Design the piece that locks a drone's folding arm open, by hand and without tools.

- Datum: the hinge pin, x outward along the arm.
- Fixed side: a barrel 27.9 across from x −29 to 9, with a 31 mm flange whose face is at x −29. An O-ring at x −24 seals on a 28 mm bore.
- Moving side: a barrel 27.9 across up to x 16.5, then an M27 × 1.5 outside thread from x 19.5 to 28. Beyond it runs the 24 mm arm tube.
- Unlocked, the piece must clear the joint and stay on the arm.
- Worst load: a knock on the rotor guard, up to 100 N at 250 mm beside the pin, tries to fold the arm with 25 N m.
- Wet, gritty, with detergent. The barrels are anodised aluminium.
- 320 a year.

A sleeve over both barrels splints the hinge, so the pin itself needs no latch. It runs from the flange at x −29 to x 26. Its 28 mm bore leaves 0.1 mm on the barrels and suits the O-ring.

The last 9 mm are threaded M27 × 1.5, of which 6.5 engage when it is tight against the flange. After just over seven turns it leaves the thread and slides back along the tube.

Acetal, turned from rod, slides dry on anodised aluminium, takes up little water and won't seize on grit as a metal nut could. It is 34 mm outside and 32.4 in its grooves, where the modulus is 1,480 mm³. There 25 N m gives 17 MPa, far below acetal's yield of some 65.

The inner mouth is chamfered to pass the O-ring and the outer end is tapered. A chamfer of 0.5 mm at 45° would be too steep: it could nick the ring as the sleeve is screwed home. So it is drawn out to 1.5 mm along the bore, which brings it to 18°. Two shallow grooves run round the outside. Alone they would give the hand nothing to turn by, and with detergent on it the sleeve could slip before it is tight, or when grit makes it stiff to undo. So twelve lengthwise flutes are milled across them, 3 mm wide and 0.7 deep; they are 0.1 mm shallower than the grooves, so the 17 MPa stands.

The model, in build123d:

```python
"""Lock sleeve. Screwed along the hinge's moving side, it splints the hinge and presses on the fixed side's flange."""

from build123d import *

CUT = Mode.SUBTRACT
LOCK_THREAD = 27
SLEEVE_D, SLEEVE_START, SLEEVE_END, SLEEVE_BORE = 34, -29, 26, 28
SLEEVE_GROOVES, SLEEVE_GROOVE_W, SLEEVE_GROOVE_D = (-13, 11), 3, 32.4
NUT_THREAD_L = 9
RAMP_H, RAMP_L = 0.5, 1.5  # lead-in of 18 degrees for the O-ring
FLUTES, FLUTE_W, FLUTE_DEPTH = 12, 3, 0.7  # grip for a wet hand, shallower than the grooves


def turned(profile, axis=Axis.Z, mode=Mode.ADD):
    """Revolves a closed outline of (diameter, place along the axis)."""
    outline = Wire.make_polygon([(d / 2, 0, at) if axis == Axis.Z else (at, d / 2, 0) for d, at in profile])
    add(Solid.revolve(Face(outline), 360, axis), mode=mode)


def groove(d, outer, start, width, axis=Axis.Z):
    turned([(d, start), (outer, start), (outer, start + width), (d, start + width)], axis, CUT)


SLEEVE_OUTLINE = [(SLEEVE_D - 1, SLEEVE_START), (SLEEVE_D, SLEEVE_START + 0.5), (SLEEVE_D, SLEEVE_END - 5), (SLEEVE_D - 3, SLEEVE_END)]
SLEEVE_NUT = SLEEVE_END - NUT_THREAD_L

with BuildPart() as sleeve:
    turned([*SLEEVE_OUTLINE, (LOCK_THREAD, SLEEVE_END), (LOCK_THREAD, SLEEVE_NUT), (SLEEVE_BORE, SLEEVE_NUT),
            (SLEEVE_BORE, SLEEVE_START + RAMP_L), (SLEEVE_BORE + 2 * RAMP_H, SLEEVE_START)], Axis.X)
    for x in SLEEVE_GROOVES:
        groove(SLEEVE_GROOVE_D, SLEEVE_D, x, SLEEVE_GROOVE_W, Axis.X)
    with BuildSketch(Plane.YZ.offset(SLEEVE_START)):  # flutes, which run out on the tapered end
        with PolarLocations(SLEEVE_D / 2, FLUTES, 180 / FLUTES):
            Rectangle(2 * FLUTE_DEPTH, FLUTE_W)
    extrude(amount=SLEEVE_END - SLEEVE_START, mode=CUT)

result = sleeve.part
```
